Frame of a hand-held spoke tension meter; 4,000 a year. Datum: lever pivot, seen from the front, x right, y up, in mm.

- Pivot shaft: 5.03 spigot, 2.7 long, pressed in at (0, 0).
- Two fixed posts: 3.95 tails at (-58.5, -8.5) and (41.5, -8.5); 50 N each, 4 in front.
- Spring-adjuster stud: 4.03 tail at (35.8, 12.7), its end spread to 5 across in front; must not turn.
- Moving post, 7.6 across: passes through at radius 9.6, from 203° to 170.3°.
- Pointer spacer, 6.5 across: passes through at radius 160 and must be stopped at 108° and 75.3°, with 94 N, 700 N on snap-back.
- Pointer tip: reaches radius 167; show 49 equal divisions.
- Hand grip: 3.3 groove, M2.5 screw at (9, 77.5), bearing 5 to its right; 200 N.
- Hangs on a 6 mm hook. Oily workshop; no laser marking.
- Height 195 at most.

Everything here lies in one plane, so a flat plate does the job: 6061-T6, 3 mm thick. That fits the grip's groove, hides the 2.7 mm spigot and gives the M2.5 screw more than one diameter of thread.

The outline is a wide base for the posts, a 29.5 mm neck and a head around the scale. At the grip, the stop's 94 N acts about 86 mm away: 8.1 N m, or roughly 19 MPa across the neck.

The arc slot is 8 mm wide, leaving 0.75 mm each side of the spacer. Its ends are set in by 0.27° so that contact falls exactly on the first and last ticks. A 9 mm slot clears the moving post.

The outline is laser cut and the fitting holes are made in one jig. The snap-back is near the limit of the slot's edge. After black anodising, ticks 0.25 mm deep are engraved through the coating and show bright. A 9 mm hole takes the hook.

The part in FreeCAD (millimetres):

```python
"""Body plate."""

import FreeCAD as App
import Part
from FreeCAD import Vector
from math import cos, degrees, radians, sin


def polar(r, angle, about=Vector(0, 0, 0)):
    return about + Vector(r * cos(radians(angle)), r * sin(radians(angle)), 0)


PLATE_T = 3
PIVOT_Z = 18
ARC_R, ARC_W = 160, 8
ZERO, DIVISION, DIVISIONS = 108, 2 / 3, 49
SWING = DIVISIONS * DIVISION
TICK_W, TICK_DEPTH, TICK_R, TICK_L, TICK_LONG = 0.6, 0.25, 165.5, 3.5, 5  # vee cuts through the anodising
TICKS = [(ZERO - n * DIVISION, TICK_L if n % 5 else TICK_LONG) for n in range(DIVISIONS + 1)]
BASE_LEFT, BASE_RIGHT, NECK_LEFT, NECK_RIGHT, HEAD_R = -70, 50.5, -18, 11.5, 176
BODY_CORNERS = [
    (polar(HEAD_R, 123.4), 16), (Vector(NECK_LEFT, 128.5, 0), 20),
    (Vector(NECK_LEFT, 28, 0), 20), (Vector(BASE_LEFT, 2, 0), 10),
    (Vector(BASE_LEFT, -PIVOT_Z, 0), 10), (Vector(BASE_RIGHT, -PIVOT_Z, 0), 10),
    (Vector(BASE_RIGHT, 15, 0), 15), (Vector(NECK_RIGHT, 30.5, 0), 15),
    (Vector(NECK_RIGHT, 126.5, 0), 15), (polar(HEAD_R, 63.2), 15)]
HANG_D, HANG_Y = 9, 140
WINDOW_R, WINDOW_W, WINDOW_ARC = 9.5, 9, 60  # the moving post's slot
SPAN, MID_SPAN, POST_Y = 100, -8.5, -8.5
FIXED_AT = [Vector(MID_SPAN + side * SPAN / 2, POST_Y, 0) for side in (-1, 1)]
TAIL_HOLE = 4
SPIGOT_HOLE = 5
STUD_HEAD_D = 5
ADJUSTER_R, ADJUSTER_ANGLE = 38, 19.5
ADJUSTER_AT = polar(ADJUSTER_R, ADJUSTER_ANGLE)
SPACER_D = 6.5
ARC_INSET = degrees((ARC_W - SPACER_D) / 2 / ARC_R)  # the slot's ends stop the spacer at the first and last tick
SEAT_X, SEAT_L, SEAT_R = 5, 36, 2  # the plate's tab that the groove's floor bears on
GRIP_THREAD = 2.5
BODY_GRIP = Vector(9, 77.5, 0)
UP = Vector(0, 0, 1)


def upright_edges(plate):
    return [edge for edge in plate.Edges if edge.BoundBox.ZLength > PLATE_T / 2]


def round_corners(plate, corners):
    for place, radius in corners:
        middle = place + UP * (PLATE_T / 2)
        corner = min(upright_edges(plate), key=lambda edge: edge.CenterOfMass.distanceToPoint(middle))
        plate = plate.makeFillet(radius, [corner])
    return plate


def add_grip_seat(plate, place):
    x, y = place.x, place.y
    outline = Part.makePolygon([
        place + Vector(0, -SEAT_L / 2, 0), place + Vector(SEAT_X, SEAT_X - SEAT_L / 2, 0),
        place + Vector(SEAT_X, SEAT_L / 2 - SEAT_X, 0), place + Vector(0, SEAT_L / 2, 0),
        place + Vector(0, -SEAT_L / 2, 0)])
    seat = Part.Face(outline).extrude(UP * PLATE_T)
    plate = plate.fuse(seat).removeSplitter()
    around = App.BoundBox(x, y - SEAT_L / 2, 0, x + SEAT_X + 1, y + SEAT_L / 2, PLATE_T)
    return plate.makeFillet(SEAT_R, [edge for edge in upright_edges(plate) if around.isInside(edge.CenterOfMass)])


def arc_slot(r, width, start, swing):
    end = start + swing
    inner, outer = r - width / 2, r + width / 2
    arcs = [
        Part.Arc(polar(outer, start), polar(outer, start + swing / 2), polar(outer, end)),
        Part.Arc(polar(outer, end), polar(width / 2, end + 90, polar(r, end)), polar(inner, end)),
        Part.Arc(polar(inner, end), polar(inner, start + swing / 2), polar(inner, start)),
        Part.Arc(polar(inner, start), polar(width / 2, start - 90, polar(r, start)), polar(outer, start)),
    ]
    return Part.Face(Part.Wire([arc.toShape() for arc in arcs])).extrude(UP * PLATE_T)


def hole(place, diameter):
    return Part.makeCylinder(diameter / 2, PLATE_T, place)


def vee_tick(angle, length):
    top, bottom = TICK_W / 2, TICK_W / 2 - TICK_DEPTH
    start = Vector(TICK_R + top, 0, PLATE_T - TICK_DEPTH)
    end = Vector(TICK_R + length - top, 0, PLATE_T - TICK_DEPTH)
    profile = Part.makePolygon([
        start + Vector(0, -bottom, 0), start + Vector(0, bottom, 0),
        start + Vector(0, top, TICK_DEPTH), start + Vector(0, -top, TICK_DEPTH),
        start + Vector(0, -bottom, 0)])
    middle = Part.Face(profile).extrude(end - start)
    near = Part.makeCone(bottom, top, TICK_DEPTH, start, UP, 180).rotated(start, UP, 90)
    far = Part.makeCone(bottom, top, TICK_DEPTH, end, UP, 180).rotated(end, UP, -90)
    return middle.fuse([near, far]).removeSplitter().rotated(Vector(0, 0, 0), UP, angle)


places = [place for place, _ in BODY_CORNERS]
head = Part.Arc(places[-1], Vector(0, HEAD_R, 0), places[0]).toShape()
body = Part.Face(Part.Wire(Part.makePolygon(places).Edges + [head])).extrude(UP * PLATE_T)
body = round_corners(body, BODY_CORNERS)
body = add_grip_seat(body, BODY_GRIP)
body = body.cut(arc_slot(ARC_R, ARC_W, ZERO - SWING + ARC_INSET, SWING - 2 * ARC_INSET))
body = body.cut(arc_slot(WINDOW_R, WINDOW_W, 180 - WINDOW_ARC / 2, WINDOW_ARC))

body = body.cut(hole(Vector(MID_SPAN, HANG_Y, 0), HANG_D))
body = body.cut(hole(Vector(0, 0, 0), SPIGOT_HOLE))
body = body.cut(hole(BODY_GRIP, GRIP_THREAD))
for place in FIXED_AT:
    body = body.cut(hole(place, TAIL_HOLE))
body = body.cut(hole(ADJUSTER_AT, TAIL_HOLE))
body = body.cut(Part.makeCone(
    0, STUD_HEAD_D / 2, STUD_HEAD_D / 2, ADJUSTER_AT + UP * (PLATE_T - STUD_HEAD_D / 2)))

body = body.cut([vee_tick(angle, length) for angle, length in TICKS])

result = body
Part.show(result)
```
